Two rods side by side keep a pair of acetal discs 76 mm apart and carry the torque from one to the other, so that the soft graft between them isn't twisted. Taking the middle between the discs as datum, their inner faces are at ±38 mm; they are 6.5 mm thick, with 6.2 mm holes 23 mm from the graft's axis, and M6 lock nuts up to 8 mm high go outside. The graft is up to 31 mm across and the discs are 66 mm. At a motor stall of 1.9 N·m each rod takes 41 N sideways. The rods turn in medium at 37 °C and are steamed at 121 °C. Ten rods are needed a year.

Medium and steam call for stainless 316. Bright bar of 3/8 inch (9.525 mm) is used as it comes, so only the ends are turned and threaded M6, both alike. It clears the graft by 23 - 15.5 - 4.8 = 2.7 mm.

The shoulders at ±38 mm set the discs' distance without any adjustment. The nuts clamp each disc against its shoulder, which holds the rod square.

Each stud is 14.5 mm long: 6.5 mm of disc and up to 8 mm of nut. A neck of 4.6 mm, 2 mm long, lets the thread run out before the shoulder. If that neck had to carry all the bending at a stall, it would see 41 x 38 / 9.56 = 163 MPa from that alone, below the steel's yield of about 205 MPa.

The model, in CadQuery:

```python
"""Tie rod."""

import cadquery as cq

DISC_X = 38
ROD_D = 9.525
ROD_THREAD = 6
ROD_STUD = 14.5
ROD_RELIEF = (4.6, 2)

neck, relief, tip = ROD_RELIEF[0] / 2, DISC_X + ROD_RELIEF[1], DISC_X + ROD_STUD

# A closed outline of (radius, z) points, to revolve about z.
half_section = [
    (0, 0),
    (ROD_D / 2, 0),
    (ROD_D / 2, DISC_X - 0.3),
    (ROD_D / 2 - 0.3, DISC_X),
    (neck, DISC_X),
    (neck, relief),
    (ROD_THREAD / 2, relief),
    (ROD_THREAD / 2, tip - 0.7),
    (ROD_THREAD / 2 - 0.7, tip),
    (0, tip),
]

rod = (
    cq.Workplane("XZ")
    .polyline(half_section)
    .close()
    .revolve(360, (0, 0, 0), (0, 1, 0))
    .mirror("XY", union=True)
    .clean()
)

result = rod
```
